An 8 mm rod hangs from a head that moves up and down. Its lower end needs a small target for three inductive sensors, and the same part must keep a rubber buffer on the rod.

From the rod's axis and end face:
- The end face has an M4 thread, 8 mm deep.
- The buffer, 14 mm in diameter with a 7.8 mm bore, sits on the rod flush with its end. When the head overruns upwards, the buffer is pushed off the rod with up to 100 N.
- The sensors stand beside the rod, one above the other, with their faces 8 mm from the axis. They are 8 mm in diameter with a range of 2 mm, and should work at half of it.
- At the lowest position a table lies 13 mm below the rod's end.

50 a year, in metal dust.

Half the range is 1 mm, which would put the target's rim 7 mm from the axis: a disc of 14 mm. This one measures 15 mm, so its rim lies 7.5 mm from the axis and the gap is 0.5 mm. Being round, it shows the sensors the same gap however it is turned. It has to be steel, as other metals shorten an inductive sensor's range, and free-cutting steel turns quickly from bar. It is blackened.

A gap of 1 mm would be too wide for this rim. A range of 2 mm holds for a flat steel plate as large as the sensor, 8 x 8 mm. The rim is only 3.5 mm high and falls back by 1.2 mm at the sides of the sensor's face, so the real range is shorter and 1 mm is more than half of it. The gap of 0.5 mm is half of 1 mm, so it suits the sensors as long as the rim leaves them 1 mm of their 2 mm. How much it leaves isn't known, so all three must be tried with the flag before the batch is made.

The disc is 5 mm thick in all. The rim takes 3.5 mm, and above it a neck 11 mm in diameter and 1.5 mm high meets the rod's end and the buffer. The ring of contact with the buffer is about 35 mm², so 100 N press on the rubber with 3 N/mm².

An M4 countersunk screw holds it from below. The head lies flush, so flag and screw use 5 of the 13 mm above the table.

The model, in OpenSCAD:

```openscad
// Sensor flag. z = 0 is its underside; the rod's end face lies at z = 5.

$fn = 96;

screw_d = 4;
clearance = 4.5;
countersink = 8.96;  // ISO 10642
flag_d = 15;  // its rim runs 0.5 off the sensors' faces
flag_t = 5;
flag_neck_d = 11;
flag_neck = 1.5;
rim = 0.3;
eps = 0.01;

// Turned piece: a disc with a narrower, chamfered neck on top.
module stepped() {
    rotate_extrude()
        polygon([
            [0, 0],
            [flag_d / 2, 0],
            [flag_d / 2, flag_t - flag_neck],
            [flag_neck_d / 2, flag_t - flag_neck],
            [flag_neck_d / 2, flag_t - rim],
            [flag_neck_d / 2 - rim, flag_t],
            [0, flag_t]
        ]);
}

// Screw hole upward from z = 0, with its countersink at the bottom.
module countersunk(d, depth) {
    translate([0, 0, -eps]) {
        cylinder(d = clearance, h = depth + 2 * eps);
        cylinder(r1 = countersink / 2 + eps, r2 = d / 2, h = (countersink - d) / 2 + eps);
    }
}

difference() {
    stepped();
    countersunk(screw_d, flag_t);
}
```
